- Fixed bracket at the front of a robot arm's base. It guides a 6 mm gauge pin into a notch in the turning column, to set the reference angle of the upright axis.
- Datum: that axis, and the underside of the base.
- Seat: a flat upright face 166 mm from the axis, with two M6 threads at heights 237 and 249 mm.
- Pin: radial, at height 264 mm.
- Lugs on the column sweep a radius of 187 mm between heights 264 and 286.
- The column's rim turns behind the lugs; its underside is at a height of 260 mm, and its top is at most 292 mm high from a radius of 135 mm outward. Inside a radius of 130 mm an earth lead turns with it. From a radius of 135 mm outward a cable conduit turns above the bracket, no lower than 324 mm.
- Hand loads only; the axis has its end stop elsewhere.
- Dust and knocks. Ten a year.

Seen from the side, the bracket is a C that sits on the base's front, passes outside the lugs and turns in over the rim. One profile does all of that, so I laser-cut it from 25 mm S235 plate and drill it. A bent strip would need a separate block for the pin.

The upright is 17 mm thick. Its inner face lies at 191 mm, 4 mm outside the lugs. The pin's hole runs through the full 17 mm, which guides the pin squarely.

The upper bar ends at a radius of 135 mm and is also 17 mm thick. Its underside is at 301 mm, 9 mm over the rim. A slope of 8 x 10 mm fills the inner corner.

The two M6 heads are sunk 12 mm into the foot and grip 30 mm. Alone, these screws don't place the bracket well enough: their 6.6 mm holes let the pin shift by 1 mm to either side, a third of a degree at the notch, so a knock or a refit spoils the reference. Two 4 x 20 mm dowels therefore place the foot, at a height of 243 mm and 8 mm to either side of the screws. They stand 12 mm in the foot and 8 mm in the base, whose wall is only 12 mm thick there. The foot is drilled 3.8 mm beforehand and guides the drill into the base; both are then reamed to 4 H7 in one go, with the screws tight, the axis at its measured reference angle and the pin in the notch. In front of the dowels the holes are 5 mm wide, so that the reamer cuts only the last 12 mm of the foot. I ask the base's designer to show the two holes, 4 H7 and 8 mm deep, as made at fitting. All corners of the profile have a 3 mm radius, and the piece is tumbled before powder coating. The pin's hole is reamed to 6 H7 after coating, since the coat would keep the pin out.

The model, in CadQuery:

```python
"""Stop hook. Overhangs the column's rim.

X runs along the radius, with the bracket on the negative side; Y is the height over the base's underside; Z is the width.
The upright axis lies at X = 0, Z = 12.5."""

import cadquery as cq

CLEAR = {3: 3.4, 4: 4.5, 5: 5.5, 6: 6.6, 8: 9, 10: 11, 12: 13.5, 16: 17.5, 20: 22}
COUNTERBORE = {4: 8, 5: 10, 6: 11, 8: 15, 10: 18}

NOTCH_WIDE = 6
HOOK_FACE, HOOK_WIDE, HOOK_FOOT, HOOK_OUT, HOOK_IN, HOOK_TOP, HOOK_BAR = 166, 25, (230, 256), 208, 135, 318, 17
# Hole places are (height, offset from mid-width) on the outer face
HOOK_SCREWS = [(y, 0) for y in (237, 249)]
HOOK_GRIP, HOOK_GAUGE = 30, (264, 0)
# Two dowels 4x20 keep the reference angle. Their holes are drawn as reamed, 4 H7: they are drilled 3.8 in this piece, and reamed together with the base's at fitting; in front of the dowels they are wider
HOOK_DOWELS, DOWEL_D, DOWEL_ROOM, DOWEL_GRIP = [(243, z) for z in (-8, 8)], 4, 5, 12

out, inner = -HOOK_OUT, HOOK_BAR - HOOK_OUT
outer_face = cq.Plane(origin=(out, 0, HOOK_WIDE / 2), xDir=(0, 1, 0), normal=(-1, 0, 0))

part = (
    cq.Workplane("XY")
    .polyline([
        (out, HOOK_FOOT[0]),
        (-HOOK_FACE, HOOK_FOOT[0]),
        (-HOOK_FACE, HOOK_FOOT[1]),
        (inner, HOOK_FOOT[1]),
        (inner, HOOK_TOP - HOOK_BAR - 8),
        (inner + 10, HOOK_TOP - HOOK_BAR),
        (-HOOK_IN, HOOK_TOP - HOOK_BAR),
        (-HOOK_IN, HOOK_TOP),
        (out + 26, HOOK_TOP),
        (out, HOOK_TOP - 20),
    ])
    .close()
    .extrude(HOOK_WIDE)
    .edges("|Z")
    .fillet(3)
)

part = (
    part.copyWorkplane(cq.Workplane(outer_face))
    .pushPoints(HOOK_SCREWS)
    .cboreHole(CLEAR[6], COUNTERBORE[6], HOOK_OUT - HOOK_FACE - HOOK_GRIP)
    .pushPoints([HOOK_GAUGE])
    .hole(NOTCH_WIDE, HOOK_BAR)
    .pushPoints(HOOK_DOWELS)
    .cboreHole(DOWEL_D, DOWEL_ROOM, HOOK_OUT - HOOK_FACE - DOWEL_GRIP)
)

result = part
```
